Please design the peg that holds the control lever of a reel gripper in its raised position. The datum is the point where the horizontal cross shaft meets the neck's centre line.

The peg stands in a flat-floored 14 mm socket in the Ø70 steel neck. The socket's axis is parallel to the shaft, 28 mm below it and 11 mm to one side; its floor is 29 mm from the neck's centre line. The lever's tail hangs beside the peg, with its near face 6 mm from the shaft's mid-plane. At peg height the tail's inner face is 49.8 mm from the neck's centre line when latched, and 57 mm when rocked free.

The freed tail swings away over the peg's end and onto a lock lug, which ends 55.8 mm from the neck's centre line. It returns from the far side, sprung inward; the lug holds it out until it is over the peg's end again, and past the peg it must drop in by itself. A careless hand presses the tail on the peg with 1.07 kN. Indoor use; 100 a year.

The socket's axis is 11 mm out and the tail's face 6 mm, so the peg needs a radius of 5 mm. I turn it from S355 bar, which welds readily to the neck.

It is 27 mm long and ends 56 mm from the centre line. That overlaps the latched tail by 6 mm and clears the free one by 1 mm.

The foot is 13.88 mm across to enter the socket, and tapers to 10 mm over 3 mm, so there is no sharp step beside the weld. With the load at the very tip, the start of the 10 mm section sees 1.07 kN × 19 mm / 98 mm³ = 207 MPa, below the steel's 355 MPa.

A 35° bevel is milled on the far side of the end, where the returning tail arrives. It leaves 7 mm of flat land for the tail to slide over on its way out. The flank that holds the tail stays whole.

The part in FreeCAD (millimetres):

```python
"""Peg, from the middle of the foot's end, which lies on the socket's floor; Z points out along the peg, X down and Y away from the latched tail."""

import FreeCAD as App
import Part
from FreeCAD import Vector

BREAK = 0.5  # lead-in of bores, seats and spigots
PILOT_FIT = 0.06  # taken off the foot's radius, so that it enters the socket
PEG_D = 10
PEG_END_X = 56  # overlaps the leaning tail by 6, and clears the upright one by 1
PEG_X, PEG_FOOT_D, PEG_FOOT_L, PEG_FLARE_L = 29, 14, 5, 3  # its fillet is turned on
PEG_L = PEG_END_X - PEG_X
PEG_LEAD, PEG_LAND = 35, 7  # the tail slides over the land to the lock lug, and back over this bevel


def half_section(*corners):
    """The face that a turned piece is revolved from; corners are (diameter, z)."""
    points = [Vector(d / 2, 0, z) for d, z in corners]
    return Part.Face(Part.makePolygon(points + points[:1]))


foot = PEG_FOOT_D - 2 * PILOT_FIT
peg = half_section(
    (0, 0), (foot - 2 * BREAK, 0), (foot, BREAK), (foot, PEG_FOOT_L),
    (PEG_D, PEG_FOOT_L + PEG_FLARE_L), (PEG_D, PEG_L), (0, PEG_L),
).revolve(Vector(0, 0, 0), Vector(0, 0, 1), 360)

lead = Part.makeBox(2 * PEG_D, 2 * PEG_D, PEG_D, Vector(-PEG_D, -PEG_D, 0))
lead.Placement = App.Placement(Vector(0, PEG_LAND - PEG_D / 2, PEG_L), App.Rotation(Vector(1, 0, 0), -PEG_LEAD))

result = peg.cut(lead)
Part.show(result)
```
